Two upright channels form a stacker's fixed mast, and at the top something must hold them parallel while a moving mast slides between them. In this frame x runs forward and y is measured from the middle.

- The channels' outer faces are at y = ±288, from x = 706 to 811. Their tops are 2,132 mm above the floor.
- The moving mast fills the space between them. Keep 25 mm or more behind its back at x = 706, so that no finger is sheared.
- On each side two M8 screws pass inward at x = 728.5 and 788.5, 2,116 high, to hold guide pads.
- With the load fully raised on a 2% cross slope, the pads push one channel outward with about 1 kN.
- Nothing may stand above the channels' tops.

Quantity: 400 a year, used indoors.

The tie can't cross between the channels, so it goes round behind them as a U. A laser-cut strip of S235 with two bends does this in one piece, and its legs lie flat on the channels' outer faces for welding.

The strip is 50 × 10 mm. If it alone takes the 1 kN, the corner sees a lever of 106.5 mm from the pads' line: 106,500 / 833 = 128 MPa. A 6 mm strip would see about 350 MPa and yield.

The back's inner face stands at x = 657, 49 mm behind the moving mast. The legs run to x = 811, the channels' full depth, for long welds. The upper edge is flush with the channels' tops.

The 9 mm screw holes are drilled after bending, each leg from its outer side in one jig, so the bends' scatter doesn't put the two sides out of line. A drill through both legs from one side would have to reach 596 mm, and would wander. Edges are broken 0.3 mm for the coating.

The part in CadQuery (millimetres):

```python
"""Top tie. x and y are as in the brief; z = 0 is at half the strip's height, 2107 above the floor."""

import cadquery as cq

EDGE_BREAK = 0.3  # of the large steel pieces' cut edges, which are dressed with a flap disc before blasting
CLEARANCE = 35
FLOOR_T = 12
TOP_T = 20
BAR_H = 65
ARM_Z = CLEARANCE + FLOOR_T
DECK_Z = ARM_Z + BAR_H + TOP_T
MAST_X = 758.5
RAIL_D = 105
OUTER_Y = 288
OUTER_L = 2000
RAIL_FRONT = MAST_X + RAIL_D / 2
TIE_T, TIE_R = 10, 12
TOP_TIE_X = 647
TOP_TIE_H = 50
TOP_TIE_Z = DECK_Z + OUTER_L - TOP_TIE_H / 2
GUIDE_Z = 2116
GUIDE_PITCH = 60


def rounded_block(rear, width, radius):
    """A block that runs forward from the rear, with its two upright rear edges rounded."""
    return (
        cq.Workplane("XY", origin=(rear, 0, 0))
        .box(RAIL_FRONT - TOP_TIE_X, width, TOP_TIE_H, centered=(False, True, True))
        .edges("|Z and <X")
        .fillet(radius)
    )


guide_holes = (
    cq.Workplane("XZ", origin=(MAST_X, OUTER_Y + TIE_T, GUIDE_Z - TOP_TIE_Z))
    .rarray(GUIDE_PITCH, 1, 2, 1)
    .circle(9 / 2)
    .extrude(2 * (OUTER_Y + TIE_T))
)

result = (
    rounded_block(TOP_TIE_X, 2 * (OUTER_Y + TIE_T), TIE_R + TIE_T)
    .cut(rounded_block(TOP_TIE_X + TIE_T, 2 * OUTER_Y, TIE_R))
    .faces("|Z")
    .edges()
    .chamfer(EDGE_BREAK)
    .cut(guide_holes)
)
```
